Two folding blades of a drone's propeller are held between a lower and an upper plate. The lower one, which also sits on the motor, is yours. Datum: the motor's top face, on the rotor's axis.

The motor offers four M4 threads at ±11 by ±11 mm and a round head to centre on, 23 mm across and 3 mm high. Blades turn on 10 mm shoulder bolts at 40 mm to each side. Their roots are 14 mm thick, with a 19 mm end radius and straight flanks beyond, and are centred 14 mm up. A 1 mm friction washer lies above and below each root. Blades must swing freely by a quarter turn either way and then stop.

At 2,800 rpm each blade pulls outward with 7.8 kN, half of it on your plate. Lift is 495 N and torque 28 N m. A whole rotor may be 43 g mm out of balance; its blades bring up to 24 of that, and the motor 15. Rotors turn both ways, with one hub for all. Quantity: 4,000 a year.

The blades' height leaves 6 mm for the plate and 22 mm up to the upper plate. Plate and spacer in one piece keep the bolt holes and the centring bore true to each other, so the hub is milled from a block of 6061-T6 in two set-ups.

Each bolt hole is reamed to 10 mm. Half a blade's pull, 3.9 kN on 10 x 6 mm, is 65 MPa.

The block between the blades is 41 x 44 mm. It carries the upper plate and is the stop as well. It stands 0.5 mm off the blade roots, so nylon that has swollen with damp still turns, and a folded blade's flank meets it about 1.3 degrees past the quarter turn.

A 23 H7 bore fits over the motor's head, and the motor's designer is asked to grind that head to 23 h6. A plain 23.1 mm bore would be too loose: its 0.1 mm of play would let the propeller, some 960 g, sit 0.05 mm off the axis. That is 48 g mm, more than the 43 allowed for the whole rotor. The closer fit leaves at most 0.017 mm, or 16 g mm; with the blades' 24 and the motor's 15 it comes to 33, as the root of the summed squares. The bore runs 14 mm deep, which takes out weight. The shape is symmetrical, so it suits both directions of rotation.

The part in build123d (millimetres):

```python
"""Propeller hub. The lower plate of the blade clamp; the block on it stops each blade at a quarter turn either way.
The motor's top face lies at z = 111, and the blades' bolts stand on the x axis."""

import math
from collections import namedtuple
from build123d import *

HUB_Z = 111
HUB_SCREWS = 11
SHAFT_HEAD = (23, 3)
BLADE_AT = 40
BLADE_ROOT = (19, 24, 14)
BLADE_BOLT = (10, 30)
ROOT_SWING = 0.5  # between a blade's root and the hub's block, so that the nylon swings freely when it is damp
HUB_PLATE = 6
HUB_BLOCK = (BLADE_AT - BLADE_ROOT[0] - ROOT_SWING, 22, 133)
HUB_PILOT = (SHAFT_HEAD[0] + 0.01, 14)  # H7, drawn at the middle of its tolerance, on a head ground to h6; it keeps the propeller in balance
UP = (Align.CENTER, Align.CENTER, Align.MIN)


def sin(degrees):
    return math.sin(math.radians(degrees))


def cos(degrees):
    return math.cos(math.radians(degrees))


def both(points):
    """The points and their mirror images, with the first coordinate negated."""
    return [(side * p[0], *p[1:]) for p in points for side in (1, -1)]


def corners(x, y):
    return [(x, y), (-x, y), (-x, -y), (x, -y)]


def facing(point, way, across=None):
    """A place whose z points along way."""
    return Location(Plane(point, x_dir=across, z_dir=way))


def outline(points, radius=0, on=Plane.XY):
    """A polygon on a plane, its corners rounded."""
    with BuildSketch() as sketch:
        turn = sum(a[0] * b[1] - b[0] * a[1] for a, b in zip(points, [*points[1:], points[0]]))
        Polygon(*(points if turn > 0 else points[::-1]), align=None)
        if radius:
            fillet(sketch.vertices(), radius)
    return on * sketch.sketch.face()


def turned(profile, at=Location()):
    """A solid of revolution about z through (radius, z) points."""
    return at * Solid.revolve(outline(profile, on=Plane.XZ), 360, Axis.Z)


Bore = namedtuple("Bore", "at along d depth kind blind")
G_EIGHTH, G_QUARTER = 9.73, 13.16  # pipe threads G1/8 and G1/4, ISO 228
PITCH = {3: 0.5, 4: 0.7, 5: 0.8, 6: 1, 8: 1.25, G_EIGHTH: 0.907, G_QUARTER: 1.337}
TAP_DRILL = {3: 2.5, 4: 3.3, 5: 4.2, 6: 5, 8: 6.8, G_EIGHTH: 8.8, G_QUARTER: 11.8}
Z = Vector(0, 0, 1)


def bores(points, along, d, depth, kind="drill", blind=False):
    return [Bore(Vector(p), Vector(along).normalized(), d, depth, kind, blind) for p in points]


def drilled_depth(hole):
    return hole.depth + (3 * PITCH[hole.d] if hole.kind == "tap" and hole.blind else 0)


def drill(holes):
    """Cuts the holes in the piece that is being built."""
    tools = []
    for hole in holes:
        r, deep = hole.d / 2, drilled_depth(hole)
        core = TAP_DRILL[hole.d] / 2 if hole.kind == "tap" else r
        step = [(core, hole.depth), (core, deep)] if deep > hole.depth else []
        tools.append(turned([(0, -0.5), (r, -0.5), (r, hole.depth), *step, (0, deep + core * 0.6 * hole.blind)], facing(hole.at, hole.along)))
    for kind in dict.fromkeys(hole.kind for hole in holes):
        add([tool for tool, hole in zip(tools, holes) if hole.kind == kind], mode=Mode.SUBTRACT)


def hub_face():
    with BuildSketch() as plate:
        with Locations(both([(BLADE_AT, 0)])):
            Circle(BLADE_ROOT[0])
        right = [(HUB_BLOCK[0] + 1, HUB_BLOCK[1]), (BLADE_AT + BLADE_ROOT[0] * sin(9), BLADE_ROOT[0] * cos(9))]
        upper = [(-x, y) for x, y in right[::-1]] + right
        add(outline(upper + [(x, -y) for x, y in upper[::-1]]))
    return plate.sketch.face()


HUB_HOLES = (bores([(x, y, HUB_BLOCK[2]) for x, y in corners(HUB_SCREWS, HUB_SCREWS)], -Z, 4.3, HUB_BLOCK[2] - HUB_Z + 0.5)
             + bores(both([(BLADE_AT, 0, HUB_Z + HUB_PLATE)]), -Z, BLADE_BOLT[0], HUB_PLATE + 0.5, "ream"))


def hub_block_face():
    return outline(corners(*HUB_BLOCK[:2]), 1)


with BuildPart() as hub:
    extrude(Plane.XY.offset(HUB_Z) * hub_face(), HUB_PLATE)
    extrude(Plane.XY.offset(HUB_Z) * hub_block_face(), HUB_BLOCK[2] - HUB_Z)
    with Locations((0, 0, HUB_Z)):
        Cylinder(HUB_PILOT[0] / 2, HUB_PILOT[1], align=UP, mode=Mode.SUBTRACT)
    drill(HUB_HOLES)

result = hub.part
```
